- Holds the wiper and rod seal at the front of an electric rod cylinder, and centres the cylinder in the customer's 100 mm bracket bore.
- Datum: the cylinder's mounting face; sizes run rearwards.
- Bracket: the plate must stand 3 mm into its bore, and come out forwards through it for a seal change.
- Front head: recess 100.2 mm across and 5 mm deep, then a 76 mm bore; four M4 threads on an 84 mm circle.
- Rod bush: its flange starts at 17.2 mm and must be kept from creeping forwards.
- Rod: 56 mm, sliding at up to 200 mm/s.
- Bought seals: wiper 56 x 66 x 6.3 mm for a closed groove, lip seal 56 x 66 x 7 mm, O-ring 73 x 2 mm.
- Hosed daily in food halls. Make 250 each year.

This is the face that water and food reach first, so it is 316 stainless, turned from hollow bar and left unpainted.

The 100 mm flange is 8 mm thick: 5 mm sits in the recess and 3 mm forms the pilot. Behind it a 75.92 mm spigot runs to 17 mm, which leaves the bush's flange 0.2 mm of play and traps it.

The wiper snaps into a closed groove at the front. The lip seal drops into an open seat from the rear, 7.5 mm deep for a 7 mm seal. Between them a 56.6 mm bore clears the rod. The O-ring groove lies outside the lip seal's seat, with 3.5 mm of metal between them.

Four countersunk holes take M4 screws. Two of them are tapped M6, so that longer M6 screws can jack the plate out against its O-ring.

The model, in FreeCAD:

```python
"""Seal plate. z = 0 is its front face, 3 mm ahead of the cylinder's mounting face; z points to the rear."""

import math
import FreeCAD as App
import Part
from FreeCAD import Vector

PILOT_PLAY = 0.08  # on the diameter of a spigot
CLEAR = {3: 3.4, 4: 4.5, 10: 11}  # clearance holes
GLAND_W, GLAND_DEEP = 2.65, 1.5  # the O-ring's groove
ROD_D = 56
PLATE_D = 100
PLATE_T = 8
PLATE_L = 20
PLATE_SPIGOT_D = 76
PLATE_GLAND_Z = 13
PLATE_PCD = 84
PLATE_SINK_D = 9.6
JACK = 6  # two of the screw holes are tapped, to jack the plate out for a seal change
SEAL_OD = 66
SEAL_H, SEAL_ROOM = 7, 0.5  # rod seal
WIPER_MOUTH = 63
WIPER_LIP = 2.7
WIPER_GROOVE = 6.3
WIPER_SEAT = WIPER_LIP + WIPER_GROOVE
SEAL_SEAT = PLATE_L - SEAL_H - SEAL_ROOM
PLATE_OUT = [(PLATE_D, 0, 0.4), (PLATE_D, PLATE_T, 0.4), (PLATE_SPIGOT_D - PILOT_PLAY, PLATE_T), (PLATE_SPIGOT_D - PILOT_PLAY, PLATE_L, 0.8)]
PLATE_IN = [(WIPER_MOUTH, 0, 1), (WIPER_MOUTH, WIPER_SEAT), (ROD_D + 0.6, WIPER_SEAT, 0.3), (ROD_D + 0.6, SEAL_SEAT, 0.3), (SEAL_OD, SEAL_SEAT), (SEAL_OD, PLATE_L, 0.6)]


def polar(r, angle):
    return r * math.cos(math.radians(angle)), r * math.sin(math.radians(angle))


def spaced(pcd, count, start=0):
    return [polar(pcd / 2, start + 360 * k / count) for k in range(count)]


def chamfered(outside, inside):
    """The closed outline of a turned piece as (diameter, z), with its chamfers worked in."""
    loop = outside + inside[::-1]
    points = []
    for k, (d, z, *edge) in enumerate(loop):
        if edge:
            c = edge[0]
            for nd, nz, *_ in (loop[k - 1], loop[(k + 1) % len(loop)]):
                if nz == z:
                    points.append((d + math.copysign(2 * c, nd - d), z))
                else:
                    points.append((d, z + math.copysign(c, nz - z)))
        else:
            points.append((d, z))
    return points


def revolved(points):
    """A solid of revolution about Z from a half section through points (diameter, z)."""
    corners = [Vector(d / 2, 0, z) for d, z in points]
    face = Part.Face(Part.makePolygon(corners + corners[:1]))
    return face.revolve(Vector(0, 0, 0), Vector(0, 0, 1), 360)


def turned(outside, inside):
    return revolved(chamfered(outside, inside))


def band(d0, d1, z, width):
    return revolved([(d0, z), (d1, z), (d1, z + width), (d0, z + width)])


PLATE_SCREWS = spaced(PLATE_PCD, 4)
JACK_HOLES, PLAIN_HOLES = PLATE_SCREWS[::2], PLATE_SCREWS[1::2]

plate = turned(PLATE_OUT, PLATE_IN)
plate = plate.cut(band(PLATE_SPIGOT_D - 2 * GLAND_DEEP, PLATE_SPIGOT_D, PLATE_GLAND_Z, GLAND_W))
plate = plate.cut(band(ROD_D, SEAL_OD, WIPER_LIP, WIPER_GROOVE)).removeSplitter()
for d, points in ((CLEAR[4], PLAIN_HOLES), (JACK, JACK_HOLES)):
    for u, v in points:
        plate = plate.cut(Part.makeCylinder(d / 2, PLATE_L, Vector(u, v, 0)))
        # 90 degree countersink, as deep as its radius
        plate = plate.cut(Part.makeCone(PLATE_SINK_D / 2, 0, PLATE_SINK_D / 2, Vector(u, v, 0)))

result = plate.removeSplitter()
Part.show(result)
```
